A hydraulic motor sticks out of the inboard side of a crawler's drive plate, inside the loop of the track, where stones get thrown and squeezed. Design the wall that goes round it.

Datum: the motor's axis, and the drive plate's inboard face. The motor is 204 mm in diameter and 54 long. The drive plate's rear is round, 168 mm in radius; its sides close in to 136 mm above and below the axis at a bulkhead 250 mm ahead. That bulkhead reaches 85 mm inboard of the datum face. Its hose window spans from 117 mm below the axis to 92 above, and the hoses run straight to it from the motor.

The shoes sweep past 245 mm from the axis, out to 90 mm inboard. A separate cover will close the open side. We build 240 a year.

Hoses leave toward the bulkhead, so the wall only has to cover the top, rear and bottom. One strip of S355, 10 mm thick and 85 wide, is laser-cut and rolled into a hoop with two straight legs. There is no joint at the rear, where stones strike.

The hoop's outer radius is 160 mm. That leaves an 8 mm ledge on the drive plate for the weld, 48 mm between guard and motor, and 85 mm to the passing shoes.

The legs are 231 mm long and close in by 7.6° each, following the drive plate's sides. At the bulkhead they stand 128 mm above and below the axis outside, and 118 inside, so they just take in the whole hose window.

The width of 85 mm brings the edge level with the bulkhead's and 31 mm past the motor's end, which leaves depth for a cover to sit inside.

The model, in CadQuery:

```python
"""Motor guard."""

from math import asin, atan2, cos, degrees, hypot, radians, sin, sqrt
import cadquery as cq

SPROCKET_X = 1180
TAIL_Y = 895
BULKHEAD_T = 35
BULKHEAD_IN = -195
FLANGE_BACK = -110
GUARD_R, GUARD_T, GUARD_MOUTH = 160, 10, 128  # outer radius; half height at the bulkhead


def polar(r, angle):
    return r * cos(radians(angle)), r * sin(radians(angle))


HOUSING_FRONT = TAIL_Y + BULKHEAD_T - SPROCKET_X  # the bulkhead's back, from the sprocket's axis
GUARD_FLARE = degrees(asin(GUARD_R / hypot(HOUSING_FRONT, GUARD_MOUTH)) - atan2(GUARD_MOUTH, -HOUSING_FRONT))
GUARD_LEG = sqrt(HOUSING_FRONT ** 2 + GUARD_MOUTH ** 2 - GUARD_R ** 2)
GUARD_W = FLANGE_BACK - BULKHEAD_IN

x_out, y_out = polar(GUARD_R, 90 + GUARD_FLARE)
x_in, y_in = polar(GUARD_R - GUARD_T, 90 + GUARD_FLARE)
dx, dy = polar(GUARD_LEG, 180 + GUARD_FLARE)

guard = (
    cq.Workplane("XY")
    .moveTo(x_out + dx, -y_out - dy)
    .lineTo(x_out, -y_out)
    .threePointArc((GUARD_R, 0), (x_out, y_out))
    .lineTo(x_out + dx, y_out + dy)
    .lineTo(x_in + dx, y_in + dy)
    .lineTo(x_in, y_in)
    .threePointArc((GUARD_R - GUARD_T, 0), (x_in, -y_in))
    .lineTo(x_in + dx, -y_in - dy)
    .close()
    .extrude(GUARD_W)
)

result = guard
```
